Please design the near side wall of a chip conveyor's intake, 300 a year. It sits in a coolant tray, closes one side from knee to tail and carries the chain tracks. x runs from the knee end of the level run, z from the underside.

- Knee: centre (0, 277), 60° of arc. Pans close radius 277; a rolled strip over the chain follows radius 175. The next wall butts on the radial seam.
- Tail: cap of radius 66 about (1,420.6, 66). A ramp strip joins it at 14° from (1,292.1, 102).
- Between the strips, the chain must be covered at z 102, up to a chip skirt 33 mm inboard of the wall's outer face.

In a jam one chain pulls 6.4 kN round the knee against a hold-down on the wall. Roller centres run on radius 203, 18.2 mm from the outer face. Drains and axle entry are in the opposite wall.

One sheet can be side wall, track carrier and chain cover at once. I laser cut it from 3 mm S235 and fold the straight top edge inward as a shoulder, which ends at the skirt, 33 mm from the outer face. This saves a weld 1.29 m long and stiffens the edge. A curved edge can't be folded on a brake, so the knee stays flat. Reliefs 3 mm wide let the fold end cleanly.

The jam sets the thickness. Round the knee the chain presses with 6,400 / 203 = 31.5 N/mm, 16.7 mm from the middle of the sheet. If the wall above and below the hold-down shares that moment equally, it sees 31.5 × 16.7 / 2 / 1.5 = 175 N/mm². A 2 mm wall would pass the 235 N/mm² yield point. The sharing is still to be tested.

With drains and axle entry opposite, this wall needs no holes. Its outside edges are broken for hands, and it is painted after welding.

CAD program (FreeCAD, mm):

```python
"""Intake wall near."""

from math import cos, radians, sin
import FreeCAD as App
import Part
from FreeCAD import Vector

WALL = 3
WIDTH, DEPTH, INCLINE = 254, 102, 60
INTAKE_Z, HEAD_FLOOR = 104, 737  # undersides of the two level runs
CURVE_R = 175  # inside radius of the neck (upper curve) and the knee (lower curve)
NECK_X, TAIL_X, TAIL_R, RAMP = 403, 2450, 66, 14
OPENING = 182  # between the lips, which hang down inside the belt's wings
HALF = WIDTH / 2
INSIDE = HALF - WALL
RISER_Y = OPENING / 2 + WALL
SHOULDER_W = INSIDE - RISER_Y
OUTER_R = CURVE_R + DEPTH
INTAKE_TOP = INTAKE_Z + DEPTH
INCLINE_L = (HEAD_FLOOR - INTAKE_Z - (CURVE_R + OUTER_R) * (1 - cos(radians(INCLINE)))) / sin(radians(INCLINE))
KNEE = (NECK_X + (CURVE_R + OUTER_R) * sin(radians(INCLINE)) + INCLINE_L * cos(radians(INCLINE)), INTAKE_Z + OUTER_R)
TAIL = (TAIL_X, INTAKE_Z + TAIL_R)
RAMP_L = (TAIL_R * (1 + cos(radians(RAMP))) - DEPTH) / sin(radians(RAMP))
RAMP_X = TAIL_X - TAIL_R * sin(radians(RAMP)) - RAMP_L * cos(radians(RAMP))


def toward(point, heading, length):
    return point[0] + length * cos(radians(heading)), point[1] + length * sin(radians(heading))


def elevation(point):
    """A point in the machine's x and z, for a piece whose own origin lies at the knee's centre."""
    return Vector(point[0] - KNEE[0], 0, point[1] - KNEE[1])


def line(place, *points):
    return Part.makePolygon([place(p) for p in points]).Edges


def arc(place, centre, radius, start, end):
    headings = (start, (start + end) / 2, end)
    return [Part.Arc(*[place(toward(centre, h, radius)) for h in headings]).toShape()]


def shoulder_section(x, top):
    """The top edge of a far wall, folded inward over the chain."""
    def place(point):
        return Vector(x, point[0], point[1])

    bend = (-2 * WALL, top - 2 * WALL)
    tip = -SHOULDER_W - WALL
    edges = arc(place, bend, 2 * WALL, 0, 90)
    edges += line(place, (bend[0], top), (tip, top), (tip, top - WALL), (bend[0], top - WALL))
    edges += arc(place, bend, WALL, 90, 0)
    edges += line(place, (-WALL, bend[1]), (0, bend[1]))
    return Part.Face(Part.Wire(edges))


SEAM = 90 - INCLINE  # heading from the neck's centre to its seam; the knee's seam lies opposite


def intake_wall():
    fold = INTAKE_TOP - 2 * WALL
    relief = fold - WALL / 2  # bend reliefs
    edges = line(elevation,
                 (KNEE[0], INTAKE_TOP), (KNEE[0], relief), (KNEE[0] + WALL, relief), (KNEE[0] + WALL, fold), (RAMP_X - WALL, fold),
                 (RAMP_X - WALL, relief), (RAMP_X, relief), (RAMP_X, INTAKE_TOP), toward(TAIL, 90 + RAMP, TAIL_R))
    edges += arc(elevation, TAIL, TAIL_R, 90 + RAMP, -90)
    edges += line(elevation, (TAIL_X, INTAKE_Z), (KNEE[0], INTAKE_Z))
    edges += arc(elevation, KNEE, OUTER_R, 270, 180 + SEAM)
    edges += line(elevation, toward(KNEE, SEAM, -OUTER_R), toward(KNEE, SEAM, -CURVE_R))
    edges += arc(elevation, KNEE, CURVE_R, 180 + SEAM, 270)
    wall = Part.Face(Part.Wire(edges)).extrude(Vector(0, -WALL, 0))
    shoulder = shoulder_section(WALL, -CURVE_R).extrude(Vector(RAMP_X - KNEE[0] - 2 * WALL, 0, 0))
    return wall.fuse(shoulder).removeSplitter()


part = intake_wall()

result = part.mirror(Vector(0, 0, 0), Vector(0, 1, 0))
Part.show(result)
```
